- Passes load between a 30 mm aluminium cross tube and a sheet rib in a drone's body.
- The rib is 0.4 mm thick, with a 30.3 mm hole for the tube, square to it. Its outer face is the datum.
- The tube has a hole for a 3 mm dowel in one wall, 12.1 mm out from that face.
- Load: up to 326 N in the plane of the rib.
- A cable bushing nearby leaves a radius of 32 mm round the tube's axis.
- Ten a year, two in each aircraft.

If the tube bore straight on the rib, 326 N would rest on an edge 0.4 mm thick. The collar spreads it over a bonded flange, 54.4 mm across and 2 mm thick. Its glue face is about 1,550 mm², so the shear is only 0.2 MPa.

A 20 mm long sleeve with a 2 mm wall gives the tube its own bond length. The bore is 30.4 mm, which leaves room for glue, and a small lead-in at the rib side helps it over the tube. A cone joins flange and sleeve, where the load turns the corner.

A 3.1 mm hole, 12 mm from the flange's face, takes the dowel and so fixes station and roll while the glue cures. Ten sintered PA12 pieces need no tool, and they stay unpainted for bonding.

The model, in FreeCAD:

```python
"""Large collar."""

import FreeCAD as App
import Part
from FreeCAD import Vector

PRINT_FIT = 0.4
DOWEL_HOLE = 3.1
COLLAR_DOWEL = 12
MAIN_D = 30


def turned(points):
    """A profile of (radius, z), revolved."""
    corners = [Vector(r, 0, z) for r, z in points]
    profile = Part.Face(Part.makePolygon(corners + corners[:1]))
    return profile.revolve(Vector(0, 0, 0), Vector(0, 0, 1), 360)


def collar(d):
    """Spreads a cross tube's load into a rib"""
    r = (d + PRINT_FIT) / 2
    return turned([(r + 0.5, 0), (r + 12, 0), (r + 12, 2), (r + 4, 2), (r + 2, 4), (r + 2, 20), (r, 20), (r, 0.5)])


piece = collar(MAIN_D)
hole = Part.makeCylinder(DOWEL_HOLE / 2, MAIN_D, Vector(0, 0, COLLAR_DOWEL), Vector(1, 0, 0))

result = piece.cut(hole)
Part.show(result)
```
